- Job: close the inner side of a walking robot's right thigh, just below the hip drive, so that nobody sees or reaches into the gap.
- Datum: the point where the hip's pitch axis meets the inboard face of the thigh's inner plate.
- The plate offers two M3 threads, 19 mm forward of the datum, 86 and 116 mm down. The part moves with this plate.
- The hip drive above is 124 mm across, on the pitch axis. Its ring, 1 to 11 mm inboard of the plate, has a 64 mm radius, and its lower edge runs rearward to a corner 66 mm behind and 68 mm below the axis. A block on the ring's inboard side, 11 to 29 mm inboard of the plate and 43 to 78 mm behind the axis, also reaches 68 mm down. Drive, ring and block stay still while the thigh swings 110° forward and 30° back.
- Room: 65 to 140 mm down, up to 65 mm forward, up to 90 mm inboard. From about 115 mm down the thigh's front cover, which moves with the plate, leaves at most 68 mm inboard. The leg's cable passes behind the axis.
- Load: knocks and handling only. Indoors, dry.
- 20 a year, black.

The guard has only to close a gap, so it is a thin shell: a U-shaped wall of 2.2 mm under a flat lid, open below, with its open side against the plate. Sintered PA12 gives this curved shape without a mould, and takes paint.

It spans 68 to 132 mm down. The top starts 6 mm below the drive's body. It stands out 79.5 mm at the top and 56.5 mm at the bottom.

Beside the plate the rear top corner is cut off at a slant, so the rear wall begins about 80 mm down there. With a full-height wall, that corner would turn into the fixed ring when the leg swings 30° back.

The cut ends 13 mm from the plate, just past the ring. Across the whole rear wall it would leave an opening about 15 mm high, which lets a finger in, and the ring would close it to 3 mm as the leg swings back. Further inboard the full-height wall still clears the drive by 6 mm and the fixed block by 5 mm. The notch that stays beside the plate can still pinch, and so can the block where it nears the rear wall, so hands keep off the inner thigh while the drives have power.

An open top would miss the job too: toward the front the round drive rises away from it and would leave up to 25 mm, which lets fingers in. So a flat lid of 2.2 mm closes the top, its upper face 68 mm down. Within 13 mm of the plate the lid ends 20 mm forward of the datum, where it clears the ring by 3 mm with the leg fully back.

Two 10 mm bosses run from the plate right out to the inboard wall. Each is bored 6.5 mm down to a 3 mm floor, so a short M3 screw clamps at the plate and the driver reaches it through the boss.

The model, in FreeCAD:

```python
"""Hip guard right.

The origin lies on the hip's pitch axis, 19.5 mm outboard of the datum; x points inboard, -y forward and z up.
The left guard is drawn first, and then mirrored.
"""

import math
import FreeCAD as App
import Part
from FreeCAD import Vector

X = Vector(1, 0, 0)
Y = Vector(0, 1, 0)

CLEARANCE = 3.4
COUNTERBORE = 6.5
WALL = 2.2
BOSS_D, BOSS_FLOOR = 10, 3  # screw bosses of the covers, for M3
FAR = 400  # past any piece
HIP_GUARD_ROWS = ((-132, -76, 30, -58, -2, 3.4), (-105, -86, 30, -59, -2, 3.4), (-68, -99, 30, -56, -2, 3.4))
THIGH_HALF = 19.5
HIP_GUARD_HOLES = [Vector(-THIGH_HALF, -19, z) for z in (-86, -116)]
HIP_GUARD_NOTCH = 13  # so far from the plate, lid and rear wall make way for the pitch ring


def rod(diameter, start, end, at):
    """A cylinder that runs outboard from a hole's place."""
    return Part.makeCylinder(diameter / 2, end - start, at - X * start, -X)


def spline(points, first, last):
    """The cubic spline through points at the parameters 0, 1, 2..., with the given end derivatives."""
    n = len(points) - 1
    factors, parts = [0.0], [first]
    for i in range(1, n):
        factor = 1 / (4 - factors[-1])
        parts.append(((points[i + 1] - points[i - 1]) * 3 - parts[-1]) * factor)
        factors.append(factor)
    slopes = [last]
    for factor, part in zip(factors[::-1], parts[::-1]):
        slopes.append(part - slopes[-1] * factor)
    slopes = slopes[::-1]

    poles = [points[0], points[0] + first * (1 / 3)]
    for i in range(1, n):
        poles.append(points[i] * 2 - points[i + 1] + slopes[i] * (2 / 3) + slopes[i + 1] * (1 / 3))
    poles += [points[n] - last * (1 / 3), points[n]]

    curve = Part.BSplineCurve()
    curve.buildFromPolesMultsKnots(poles, [4] + [1] * (n - 1) + [4], [float(i) for i in range(n + 1)], False, 3)
    return curve.toShape()


def section(z, x0, x1, y0, y1, fullness, widest):
    x, half, edges = (x0 + x1) / 2, (x1 - x0) / 2, []
    for deep in (y1 - widest, y0 - widest):
        fine = []
        for k in range(401):
            t = k * math.pi / 400
            across = math.copysign(abs(math.cos(t)) ** (2 / fullness), math.cos(t))
            out = abs(math.sin(t)) ** (2 / fullness) if 0 < k < 400 else 0
            fine.append(Vector(x + half * across, widest + deep * out, z))
        run = [0.0]
        for a, b in zip(fine, fine[1:]):
            run.append(run[-1] + (b - a).Length)
        points, i = [fine[0]], 0
        for k in range(1, 12):
            s = run[-1] * k / 12
            while run[i + 1] <= s:
                i += 1
            points.append(fine[i] + (fine[i + 1] - fine[i]) * ((s - run[i]) / (run[i + 1] - run[i])))
        points.append(fine[-1])
        way = Y * math.copysign(run[-1] / 12, deep)
        edges.append(spline(points, way, way * -1))
    return Part.Wire(edges)


def even_rows(rows):
    """Rows at even steps, on curves that pass through the given ones and never overshoot them."""
    steps = [math.hypot(b[0] - a[0], max(abs(v - u) for u, v in zip(a[1:5], b[1:5]))) for a, b in zip(rows, rows[1:])]
    rates = [[(v - u) / h for u, v in zip(a, b)] for a, b, h in zip(rows, rows[1:], steps)]
    slopes = [rates[0], *([2 * p * q / (p + q) if p * q > 0 else 0 for p, q in zip(a, b)] for a, b in zip(rates, rates[1:])), rates[-1]]
    out, count = [], 16
    for i in range(count):
        s, k = i * sum(steps) / (count - 1), 0
        while k < len(steps) - 1 and s > steps[k]:
            s, k = s - steps[k], k + 1
        t, h = s / steps[k], steps[k]
        out.append([(1 + 2 * t) * (1 - t) ** 2 * a + t * (1 - t) ** 2 * h * p + t * t * (3 - 2 * t) * b + t * t * (t - 1) * h * q
                    for a, b, p, q in zip(rows[k], rows[k + 1], slopes[k], slopes[k + 1])])
    return out


def skin(rows, wall=0.0, widest=0):
    """The solid through the rows, or what lies wall inside it. Both ends are open."""
    rows, inner = even_rows(rows), []
    for k, row in enumerate(rows):
        a, b = rows[max(k - 1, 0)], rows[min(k + 1, len(rows) - 1)]
        leans = [math.atan2((b[i] - a[i]) * (1 if i % 2 else -1), b[0] - a[0]) for i in range(1, 5)]
        steep = max(leans, key=abs)
        sink = wall * math.sin(steep)
        inset = [(wall - sink * math.sin(lean)) / math.cos(lean) for lean in leans]
        inner.append([row[0] - sink, *(row[i] + inset[i - 1] * (1 if i % 2 else -1) for i in range(1, 5)), row[5]])
    inner[0][0] = rows[0][0] - wall / 2
    inner[-1][0] = rows[-1][0] + wall / 2
    return Part.makeLoft([section(*row, widest) for row in inner], True, False, False, 8)


def hip_guard():
    """Shuts the inside of the thigh under the hip pitch drive."""
    keep = Part.makeBox(FAR - THIGH_HALF, 2 * FAR, 2 * FAR, Vector(-FAR, -FAR, -FAR))
    body = skin(HIP_GUARD_ROWS, 0.0, -30).common(keep)
    room = skin(HIP_GUARD_ROWS, WALL, -30)
    for at in HIP_GUARD_HOLES:
        room = room.cut(rod(BOSS_D, 0, FAR, at))
    guard = body.cut(room)

    top = HIP_GUARD_ROWS[-1][0]
    slab = Part.makeBox(FAR - THIGH_HALF, 2 * FAR, WALL, Vector(-FAR, -FAR, top - WALL))
    guard = guard.fuse(skin(HIP_GUARD_ROWS, WALL / 2, -30).common(slab)).removeSplitter()  # the lid

    # clears the pitch ring when the leg swings back
    corners = [(-20, -60), (-20, -71), (-11, -71), (10, -96), (10, -60)]
    points = [Vector(-THIGH_HALF - HIP_GUARD_NOTCH, y, z) for y, z in corners]
    notch = Part.Face(Part.makePolygon(points + points[:1])).extrude(X * FAR)
    guard = guard.cut(notch)

    for at in HIP_GUARD_HOLES:
        guard = guard.cut(rod(CLEARANCE, 0, FAR, at))
        guard = guard.cut(rod(COUNTERBORE, BOSS_FLOOR, FAR, at))
    return guard.removeSplitter()


left = hip_guard()

result = left.mirror(Vector(0, 0, 0), X)
Part.show(result)
```
